This part joins a robot hand's palm frame to an adapter on the arm, and lets the hand be taken off. Datum: the adapter's top face, z = 0, and its axis.

1. The adapter is 40.95 mm across and 7.5 mm thick, and stands on the arm's flange. Its rim has four 90° conical seats 3.25 mm below the datum, at 45°, 135°, 235° and 305°.
2. A 3 mm dowel stands 2.5 mm out of it, at radius 15.75 mm and 225°.
3. The palm frame's flat foot rests on top, from y = −8.5 to 13, with M3 threads at x = ±13, y = −5.5 and 9.5.
4. A socket with an M9 × 0.6 thread sits on the axis, its 12.4 mm collar against the datum plane from below.
5. Load: 296 N toward +y, 130 mm above the datum.
6. Stay within 53 mm across, the palm's thickness.
7. Indoor use; 300 a year.

The hand has to drop on, find its angle and be pulled tight from the side, so the part is a cup over the adapter. It is turned from 7075 and then drilled. The bore is 41 mm, 0.05 mm over the adapter, and the skirt ends 1 mm above the arm's flange.

Four M4 cone-point screws go through the skirt. Their holes lie 3 mm below the datum, 0.25 mm higher than the seats, so each cone bears on its seat's upper flank and draws the cup down. A 3 mm wall gives them about four turns of thread and makes the outside 47 mm.

The floor is also 3 mm: five turns for the socket, and depth for countersunk M3 heads, which must lie flush because the adapter bears there. The load tips the frame with 296 × 0.13 = 38 N m. About the foot's rear edge, that puts roughly 1 kN on each front screw. The dowel's hole takes the twist.

The part in CadQuery (millimetres):

```python
"""Wrist. A cup about its own axis; it goes over the adapter, and four cone screws draw it down tight"""

import math
import cadquery as cq

LEAD_IN = 0.3
BOND = 0.03  # the dowel is fixed in the adapter: its hole here is reamed this much over size and stays dry, so that the hand slips on and off

WRIST_D, WRIST_Y, WRIST_Z = 47, 9, (-6.5, 3)
CUP, FLOOR, SOCKET = 41, 0, 9
SCREWS = ((-13, 3.5), (13, 3.5), (-13, 18.5), (13, 18.5))
CONE_SCREW_D, CONE_SCREW_Z, CONE_SCREW_ANGLES = 4, -3, (45, 135, 235, 305)
CLOCK_PIN_D, CLOCK_PIN_AT = 3, 225  # on the adapter's bolt circle: it clocks the hand and takes its torque
ADAPTER_CIRCLE = 31.5


def radial(angle, r, z=CONE_SCREW_Z):
    """About the wrist's axis, a point at the height of its cone screws."""
    a = math.radians(angle)
    return cq.Vector(r * math.cos(a), r * math.sin(a), z)


low, high = WRIST_Z
body = (
    cq.Workplane("XZ")
    .polyline([
        (SOCKET / 2, FLOOR), (CUP / 2, FLOOR), (CUP / 2, low + 0.5), (CUP / 2 + 0.5, low), (WRIST_D / 2 - 0.5, low),
        (WRIST_D / 2, low + 0.5), (WRIST_D / 2, high), (SOCKET / 2, high),
    ])
    .close()
    .revolve(360, (0, 0, 0), (0, 1, 0))
)

# The floor of the cup, seen from below: its y axis points to -y
cup_floor = cq.Workplane(cq.Plane((0, 0, FLOOR), (1, 0, 0), (0, 0, -1)))
pin = radial(CLOCK_PIN_AT, ADAPTER_CIRCLE / 2)
pin_hole = CLOCK_PIN_D + BOND
body = (
    body.copyWorkplane(cup_floor)
    .pushPoints([(x, WRIST_Y - y) for x, y in SCREWS])
    .cskHole(3.4, 6.9, 90)
    .copyWorkplane(cup_floor)
    .pushPoints([(pin.x, -pin.y)])
    .cskHole(pin_hole, pin_hole + 2 * LEAD_IN, 90)
)

for angle in CONE_SCREW_ANGLES:
    side = cq.Workplane(cq.Plane(radial(angle, WRIST_D / 2), (0, 0, 1), radial(angle, 1, 0)))
    body = body.cut(side.circle(CONE_SCREW_D / 2).extrude(-((WRIST_D - CUP) / 2 + 0.3)))

result = body
```
